- Needed: 6,000 a year, two per drone.
- Ties a left and a right landing leg together, so that they don't spread on landing, and carries small equipment.
- Datum: the drone's centreline, on the bar's axis. The legs' axes cross it at ±236.6 mm. Each leg is a 22 mm tube leaning 19° sideways, seen from the front, and 19° fore or aft, seen from the side.
- Split clamps join bar to leg. They grip 22 mm tube as far as 46 mm from the leg's axis, and two opposed 4.7 mm pegs enter the bar 32 mm from that axis. Both ends' pegs point the same way.
- Pull in the hardest landing: 510 N.
- A 0.5 kg pump is strapped on near one end, with straps for 22 mm tube.
- Spray, rain and fertiliser dust.

Pull alone asks for very little: 510 N on the 97 mm² of a 22 x 1.5 mm tube is 5 MPa. The diameter comes from the clamps and straps. The wall matters at the pegs: if a clamp slips, each end bears on 2 x 4.7 x 1.5 = 14 mm², which is 36 MPa and safe in 6063-T6.

So it is plain stock tube, sawn to about 442 mm, drilled in a jig and anodised black against the salts.

Each end stops 15.5 mm from the leg's axis. The leg leans, so its surface reaches 15.1 mm near the bar's upper or lower edge; a longer bar would foul it. One 5 mm hole through both walls at each end takes the pegs. The two holes are parallel, and the bar is the same from either end, so it can't be fitted the wrong way round.

The model, in CadQuery:

```python
"""Crossbar."""

import math
import cadquery as cq

SIDES = (1, -1)
LEG_D, LEG_WALL, LEG_LEAN = 22, 1.5, 19
TRACK, SKID_Z, CROSSBAR_Z = 622, 15, 231
TEE_SEAT = 15.5
TEE_PEG = (32, 5)  # the pegs' distance from the leg's axis, and the diameter of their hole in the bar

CROSSBAR_X = TRACK / 2 - (CROSSBAR_Z - SKID_Z) * math.tan(math.radians(LEG_LEAN))

CROSSBAR_BORES = (
    cq.Workplane("YZ")
    .pushPoints([(0, s * (CROSSBAR_X - TEE_PEG[0])) for s in SIDES])
    .circle(TEE_PEG[1] / 2)
    .extrude(LEG_D / 2 + 1, both=True)
)

bar = (
    cq.Workplane("XY")
    .circle(LEG_D / 2)
    .circle(LEG_D / 2 - LEG_WALL)
    .extrude(CROSSBAR_X - TEE_SEAT, both=True)
    .cut(CROSSBAR_BORES)
)

result = bar
```
